For a tilting camera cradle, 160 pieces a year must each carry one side plate of the cradle from a flange on the tilt axis. Measured from that axis, the flange is 98 across with M6 threads on a 44 square and a 14 mm lead hole in its centre; the side plate, 64 wide, starts 54 below in the same plane as the flange's face, and its M6 screws lie at ±6.5, 64 and 102 below. On the inner side a trimming block slides up the plate until its top is 58 below the axis, and its channel, 27 wide and 10.5 deep, must pass over the piece; the drive's peak torque is 54 N m.

The flange and the side plate share one plane, so a flat piece can bridge them, laser-cut from 10 mm 6061. That thickness passes under the block's channel with 0.5 to spare.

The outline is a T. A 64 square head covers the flange's four screws. Below it a leg 26 wide runs down to 112, with 0.5 each side in the channel. The head's lower edge is 32 below the axis, so the block stops 26 short of it.

The leg is weakest at its upper pair of M6 threads. The net section there is about 709 mm³. If it took the whole 54 N m, the stress would be 76 MPa, well under the alloy's yield of about 275 MPa.

The side plate's screws thread into the leg, so no nut or head stands in the block's way. A 14 hole carries the lead on through.

CAD program (build123d, mm):

```python
"""Cradle link."""

from build123d import *

CLEAR = {3: 3.4, 4: 4.5, 5: 5.5, 6: 6.6, 8: 9, 10: 11}
CHEEK_W = 64
LINK_W = 26
LINK_T = 10
LINK_DROP = 112
UP = (0, 0, 1)
RIGHT = (1, 0, 0)
FAR = (0, 1, 0)
BELOW = (Align.CENTER, Align.CENTER, Align.MAX)
CUT = Mode.SUBTRACT


def grid(dx, dy, centre=(0, 0)):
    return [(centre[0] + x, centre[1] + y) for y in sorted({-dy / 2, dy / 2}) for x in sorted({-dx / 2, dx / 2})]


def at(point, way=UP, x_dir=None):
    """A place whose z points along way."""
    return Location(Plane(origin=point, z_dir=way, x_dir=x_dir or (FAR if way[0] else RIGHT)))


def on(z, points, way=UP):
    return [at((x, y, z), way) for x, y in points]


LINK_HOLES, CHEEK_SCREWS = grid(44, 44), grid(13, 38, (0, -83))


def drilled(places, d, depth):
    with Locations(*places):
        Cylinder(d / 2, depth, align=BELOW, mode=CUT)


def outline(points, radius=0, plane=Plane.XY):
    """A polygon with rounded corners."""
    turn = sum(a[0] * b[1] - a[1] * b[0] for a, b in zip(points, [*points[1:], points[0]]))
    with BuildSketch(plane) as sketch:
        Polygon(*(points if turn > 0 else points[::-1]), align=None)
        if radius:
            fillet(sketch.vertices(), radius)
    return sketch.sketch


def both(half):
    """The corners of an outline that is symmetric about x = 0."""
    return [*half, *((-x, y) for x, y in half[::-1] if x)]


half = CHEEK_W / 2
with BuildPart() as link:
    extrude(outline(both([(LINK_W / 2, -LINK_DROP), (LINK_W / 2, -half), (half, -half), (half, half)]), 6), amount=LINK_T)
    drilled(on(LINK_T, LINK_HOLES), CLEAR[6], LINK_T)
    drilled(on(LINK_T, CHEEK_SCREWS), 6, LINK_T)
    drilled(on(LINK_T, [(0, 0)]), 14, LINK_T)  # the camera's supply lead

result = link.part
```
